The dummy spare wheel on a toy truck is held by its rim alone. Datum: the sloping ramp under the wheel, z along the wheel's axis.

- Tyre: soft, with a cup 30 mm across at its mouth, z = 21, and 29.6 mm at its floor. The floor is 1.1 mm thick, lies on the ramp and has an 8.2 mm hole.
- The tyre must be gripped without being crushed, however hard the screw is driven.
- Ramp: 1.1 mm wall with a clearance hole on the axis. A 2.6 x 8 mm thread-forming screw comes up from below.
- From outside it should look like a spoked off-road wheel, with no screw in sight.
- It must stay on through falls from 0.7 m and a child's pull.
- Number needed: 60,000 a year.

The screw must tighten on something hard, not on the tyre. An 8 mm spigot, 1 mm long, stands on the ramp through the tyre's hole, so the 1.1 mm floor is squeezed by just 0.1 mm whatever the torque.

PP is light, tough and takes a thread-forming screw. The pilot is 2.05 mm and 8.5 mm deep. The screw reaches 6.9 mm into it, and 2 mm of hub closes it from view.

The rest is a cup with walls just under 1 mm. It is 29.85 mm across at its lip and tapers with the tyre's own cup, so it drops in easily. Five ribs, 1.4 mm thick, run from hub to wall. They serve as the spokes and carry the screw's pull outward. The mould parts at the lip, and cavity and core draw straight along the axis.

The part in OpenSCAD (millimetres):

```openscad
// Spare rim. Clamps the tyre's floor to the ramp..

$fn = 96;

WALL = 1.1;
THIN = 0.9;
RIB_DRAFT = 0.6;
PILOT_26 = 2.05;
SPARE_W = 21;
SPARE_RIM_D = 30;

top = SPARE_W - 1.5;
floor = WALL - 0.1;
eps = 0.01;
slope = tan(RIB_DRAFT);

// A disc of diameter d at height a, down to b: it narrows by the draft.
// It can start higher by over, along the same cone.
module drafted_disc(d, a, b, over = 0) {
    translate([0, 0, b])
        cylinder(h = a - b + over, r1 = d / 2 - (a - b) * slope, r2 = d / 2 + over * slope);
}

// A rib from x0 to x1, w wide at its root: all its sides narrow by the draft.
module rib(x0, x1, w, root, tip) {
    length = x1 - x0;
    inset = 2 * (tip - root) * slope;
    translate([(x0 + x1) / 2, 0, root])
        linear_extrude(height = tip - root, scale = [(length - inset) / length, (w - inset) / w])
            square([length, w], center = true);
}

// A drafted boss from a up to b, and its far edge is rounded.
module boss(d, a, b, edge) {
    r = d / 2 - (b - edge - a) * slope - edge / cos(RIB_DRAFT);
    steps = 24;
    rotate_extrude()
        polygon(concat(
            [[0, a], [d / 2, a]],
            [for (i = [0 : steps])
                let (t = RIB_DRAFT + (90 - RIB_DRAFT) * i / steps)
                [r + edge * cos(t), b - edge + edge * sin(t)]],
            [[0, b]]
        ));
}

// Drafted hole for a thread-forming screw, open at z = 0; d is its size half-way down.
module pilot(d, depth, lead = 0.2) {
    taper = depth / 2 * slope;
    rotate_extrude()
        polygon([
            [0, -eps],
            [d / 2 + taper + lead + eps, -eps],
            [d / 2 + taper, lead],
            [d / 2 - taper, depth],
            [0, depth]
        ]);
}

difference() {
    union() {
        difference() {
            drafted_disc(SPARE_RIM_D - 0.15, top, floor);
            drafted_disc(SPARE_RIM_D - 1.9, top, floor + THIN, over = eps);
        }
        for (k = [0 : 4])
            rotate([0, 0, 360 * k / 5])
                rib(2, SPARE_RIM_D / 2 - 0.8, 1.4, floor + 0.5, top - 12);
        boss(5.6, floor + 0.5, top - 9, edge = 1);
        cylinder(h = floor + eps, d = 8);
    }
    pilot(PILOT_26, 8.5);
}
```
